This is the port topside of a 4.6 m welded aluminium boat, between the bilge plate below and the shoulder plate above. With x forward from the transom, y to port and z up from the keel's sole, its outside corners lie at y 530, z 677 and y 578, z 980 at the transom. At x 2,100 they lie at about y 611, z 374 and y 647, z 903. Forward it closes on a 20 mm stem bar near x 4,500. Bulkheads and frames at x 905, 1,720, 2,535, 2,990 and 3,760 support it, as does a lengthwise stringer at z 700, which ends at x 3,800. Wave slaps are taken as 20 kPa. 24 boats a year are built, each with one.

At 24 a year no press die pays, so the side must come from flat sheet. I make it a chain of flats and four cylindrical rolls, which unrolls exactly and is laser cut in one piece from 4 mm 5052 aluminium.

The roll radii shrink from 10,400 mm aft to 1,500 near the bow, where the side turns in fastest. Even the tightest bends the plate to only 70,000 × 4 / (2 × 1,500) = 93 MPa, so clamps can pull it onto the frames.

Below the stringer the panel is about 326 mm high. A 20 kPa slap gives 0.5 × 0.02 × (326 / 4)² = 66 MPa at its edge, about the yield of 5052 beside a weld. Ahead of the last bulkhead there is no stringer and the panel is taller, so by itself it could dish: at the bulkhead it is about 436 mm high, and taken as flat it would see 0.5 × 0.02 × (436 / 4)² = 119 MPa, nearly twice that yield. So before the deck goes on, a 60 × 6 mm bar of the same aluminium, cut to the side's curve, is welded on edge inside it. It lies level at z 590, half the panel's height at that bulkhead, and runs from there to the stem; this leaves about 218 mm above and below it, and brings the stress down to 0.5 × 0.02 × (218 / 4)² = 30 MPa. The square long edges meet the neighbouring plates at the inside corner, and the open V outside takes the weld.

The part in CadQuery (millimetres):

```python
"""Port shell. The topside, from the upper chine to the knuckle."""

import math
import cadquery as cq

SKIN = 4
ROOT_GAP = 0.15
BAR_T = 20
BILGE = (29, (0, 406, 608), (1530, 555, 330, -46, 3800), (2560, 523, 297, -42, 4200), (2910, 506, 300, -21, 3300), (3840, 324, 255, 40, 2500), (4550, 9, 382))
TOPSIDE = (81, (0, 554, 829), (1230, 647, 711, -45, 10400), (2790, 620, 668, -14, 4500), (3450, 500, 613, -41, 2200), (4090, 344, 569, -37, 1500), (4500, 22, 544))
SHOULDER = (131, (0, 524, 1042), (1160, 575, 1024, 45, 23000), (2400, 568, 993, 34, 5800), (2890, 533, 1001, 1, 3100), (3890, 350, 883, -30, 2500), (4430, 14, 694))
STRINGER_Z = 700
BOW_BULKHEAD_X, BULKHEAD_T = 3760, 5
STIFFENER_Z, STIFFENER_W, STIFFENER_T = 590, 60, 6  # a bar that halves the panel ahead of the last bulkhead; z is its middle
SAIL_X = 2740


def steps(a, b, count):
    return [a + (b - a) * k / count for k in range(count + 1)]


SEAM_Y = BAR_T / 2 + ROOT_GAP


def rolls(plate):
    """Each roll of a plate: the plane in which it starts (y along the roll, z inboard), its angle and its outside radius."""
    tilt, *rows = plate
    points = [cq.Vector(*row[:3]) for row in rows]
    ways = [(b - a).normalized() for a, b in zip(points, points[1:])]
    line, found = cq.Vector(0, math.cos(math.radians(tilt)), math.sin(math.radians(tilt))), []
    for corner, before, after, (*_, skew, radius) in zip(points[1:], ways, ways[1:], rows[1:]):
        inward = before.cross(line).normalized()
        line = inward.cross(before) * math.cos(math.radians(skew)) + before * math.sin(math.radians(skew))
        onward, angle = line.cross(inward), inward.getAngle(after.cross(line))
        found.append((cq.Plane(corner - onward * (radius * math.tan(angle / 2)), onward, inward), angle, radius))
    return found


def plating(plate, depth=0.0):
    """The surface that lies depth inside a plate's outside."""
    bends = rolls(plate)

    def surface(point):
        for start, angle, radius in bends:
            offset = point - start.origin
            along, inward = offset.dot(start.xDir), offset.dot(start.zDir)
            turn = min(max(math.atan2(along, radius - inward), 0), angle)
            if turn < angle:
                break
        out = start.xDir * math.sin(turn) - start.zDir * math.cos(turn)
        return along * math.sin(turn) + (radius - inward) * math.cos(turn) - radius + depth, out

    return surface


def flat(origin, normal):
    origin, normal = cq.Vector(origin), cq.Vector(normal).normalized()
    return lambda point: ((point - origin).dot(normal), normal)


def station(x):
    return flat((x, 0, 0), (1, 0, 0))


def meet(*surfaces):
    """The point that three surfaces share."""
    point, step = cq.Vector(SAIL_X, 0, STRINGER_Z), cq.Vector(1, 0, 0)
    while step.Length > 1e-6:
        (a, u), (b, v), (c, w) = (surface(point) for surface in surfaces)
        step = (v.cross(w) * a + w.cross(u) * b + u.cross(v) * c) * (1 / u.dot(v.cross(w)))
        point = point - step
    return point


def lengths(plate, end):
    """The planes that part a plate's flats and rolls, from the transom to the plane end."""
    bends = rolls(plate)
    planes = [station(SKIN * max(bends[0][0].zDir.x, 0))]
    for start, angle, radius in bends:
        planes += [flat(start.origin + start.zDir * radius, start.xDir * math.cos(turn) + start.zDir * math.sin(turn)) for turn in (0, angle)]
    return list(zip(planes, [*planes[1:], end]))


def plate_edges(plate, below, above, aft, fore):
    """The four long edges of one flat or roll, round its section; each stands half the root gap back from its seam."""
    inner, rows = plating(plate, SKIN), []
    count = 4 + round((meet(inner, above, fore) - meet(inner, above, aft)).Length / 30)
    for v in steps(0, 1, count):
        ruling = lambda point: [a * (1 - v) + b * v for a, b in zip(aft(point), fore(point))]
        low, high = meet(inner, below, ruling), meet(inner, above, ruling)
        back, out = (high - low).normalized() * (ROOT_GAP / 2), inner(low)[1] * SKIN
        rows.append([low + back, high - back, high - back + out, low + back + out])
    return [cq.Edge.makeSpline(list(points), parameters=steps(0, 1, count)) for points in zip(*rows)]


def rolled_plate(plate, below, above, end):
    """A plate between the surfaces below and above: flats and rolls in turn, with square edges."""
    runs, faces = [plate_edges(plate, below, above, *length) for length in lengths(plate, end)], []
    for k, edges in enumerate(runs):
        for j, (a, b) in enumerate(zip(edges, edges[1:] + edges[:1])):
            if k % 2 or j % 2:
                faces.append(cq.Face.makeRuledSurface(a, b))
            else:
                fore = cq.Edge.makeLine(a.endPoint(), b.endPoint())
                aft = cq.Edge.makeLine(b.startPoint(), a.startPoint())
                faces.append(cq.Face.makeFromWires(cq.Wire.assembleEdges([a, fore, b, aft])))
    for corners in ([edge.startPoint() for edge in runs[0]], [edge.endPoint() for edge in runs[-1]]):
        faces.append(cq.Face.makeFromWires(cq.Wire.makePolygon(corners, close=True)))
    return cq.Solid.makeSolid(cq.Shell.makeShell(faces)).fix()


def strake(below, plate, above):
    """A plate between two others, from the transom to the keel bar at the stem."""
    return rolled_plate(plate, plating(below, SKIN), plating(above, SKIN), flat((0, SEAM_Y, 0), (0, -1, 0)))


def buttock(y):
    return flat((0, y, 0), (0, 1, 0))


def stiffener_outline():
    """Level, from the last bulkhead to the stem bar. The outer edge follows the side, and is drawn half into the plate, where the weld joins them."""
    def spot(depth, end):
        point = meet(plating(TOPSIDE, depth), flat((0, 0, STIFFENER_Z), (0, 0, 1)), end)
        return point.x, point.y

    def edge(depth, y):
        return [spot(depth, station(x)) for x in steps(BOW_BULKHEAD_X + BULKHEAD_T + ROOT_GAP, spot(depth, buttock(y))[0], 24)]

    outer, inner, tip = edge(SKIN / 2, SEAM_Y + SKIN), edge(SKIN + STIFFENER_W, SEAM_Y), spot(2 * SKIN, buttock(SEAM_Y))
    return (
        cq.Workplane("XY", origin=(0, 0, STIFFENER_Z))
        .spline(outer)
        .lineTo(*tip)
        .lineTo(*inner[-1])
        .spline(inner[-2::-1], includeCurrent=True)
        .close()
    )


def make_port_shell():
    """The plate, with the stiffener welded inside its bow."""
    plate = strake(BILGE, TOPSIDE, SHOULDER)
    stiffener = stiffener_outline().extrude(STIFFENER_T / 2, both=True)
    return cq.Workplane(obj=plate).union(stiffener)


result = make_port_shell()
```
